Each end of a chair's lower cross rail needs a bearing, 80,000 a year in all. The rail is an aluminium tube of 25 mm outside and 22 mm bore, 415.2 mm long, lying between the rear leg's face and a flat 13 mm nut head on the front leg, 420 mm apart; it turns by about 45° on a fixed 10 mm steel axle each time the chair is folded. The bearing takes up to 800 N across the axle, keeps the rail's end from rubbing on the leg, and has to work wet and without grease, while the axle is pushed through blind from one end at assembly.

Radial load, end thrust and a dry life point to one nylon moulding with a flange. The PA6 flange is as wide as the tube and 2 mm thick. Two of them leave 420 − 415.2 − 4 = 0.8 mm of end play.

An 8 mm sleeve presses into the tube with 0.08 mm of interference on the diameter, helped by a chamfer. The legs shut the bush in, so the press fit needn't hold it alone.

A solid plug between 22 and 10 mm would sink as it cools. Instead, a 14 mm hub stands inside the 2 mm sleeve on six ribs of 1.2 mm. The bore starts at 10.3 mm and is drafted. Over 8 mm of bearing length the pressure is 800 / (10 × 8) = 10 MPa. The bore's inner end is chamfered by 1.2 mm, so the axle finds its way in at the far bush.

The model, in OpenSCAD:

```openscad
// Rail bush. A flange, a sleeve that is pressed into the lower rail, and a hub on ribs, with a lead-in for the axle.

$fn = 96;

LOWER_D = 25;
LOWER_WALL = 1.5;
LEAD_IN = 0.7;
DRAFT = 1;
SKIN = 2;
ROOT_R = 0.5;
RIB_W = 1.2;
GRIP = 0.04;
BUSH_L = 8;
BUSH_FLANGE = 2;
BUSH_HUB = 14;
BUSH_BORE = 10.3;
BUSH_RIBS = 6;

eps = 0.01;
sleeve = LOWER_D / 2 - LOWER_WALL + GRIP;

module body() {
    rotate_extrude()
        polygon([
            [0, -BUSH_L],
            [sleeve - LEAD_IN, -BUSH_L],
            [sleeve, -BUSH_L + LEAD_IN],
            [sleeve, 0],
            [LOWER_D / 2, 0],
            [LOWER_D / 2, BUSH_FLANGE],
            [0, BUSH_FLANGE]
        ]);
}

// Runs on below the sleeve, so that only the root is rounded.
module pocket() {
    below = 2 * ROOT_R;
    rise = BUSH_L * tan(DRAFT);
    drop = below * tan(DRAFT);
    rotate_extrude()
        offset(r = ROOT_R) offset(delta = -ROOT_R)
            polygon([
                [BUSH_HUB / 2 - drop, -BUSH_L - below],
                [sleeve - SKIN + drop, -BUSH_L - below],
                [sleeve - SKIN - rise, 0],
                [BUSH_HUB / 2 + rise, 0]
            ]);
}

module rib() {
    size = [2 * sleeve - SKIN, RIB_W];
    depth = BUSH_L - LEAD_IN;
    hull() {
        linear_extrude(eps)
            square(size, center = true);
        mirror([0, 0, 1])
            linear_extrude(depth, scale = [for (s = size) 1 - 2 * depth * tan(DRAFT) / s])
                square(size, center = true);
    }
}

module bore() {
    slope = tan(DRAFT / 2);
    mouth = BUSH_BORE / 2 + (BUSH_L + BUSH_FLANGE) * slope;
    rotate_extrude()
        polygon([
            [0, -BUSH_L - eps],
            [mouth + RIB_W, -BUSH_L - eps],
            [mouth + RIB_W, -BUSH_L],
            [mouth - RIB_W * slope, -BUSH_L + RIB_W],
            [BUSH_BORE / 2, BUSH_FLANGE],
            [BUSH_BORE / 2, BUSH_FLANGE + eps],
            [0, BUSH_FLANGE + eps]
        ]);
}

difference() {
    union() {
        difference() {
            body();
            pocket();
        }
        for (i = [0 : BUSH_RIBS / 2 - 1])
            rotate(i * 360 / BUSH_RIBS)
                rib();
    }
    bore();
}
```
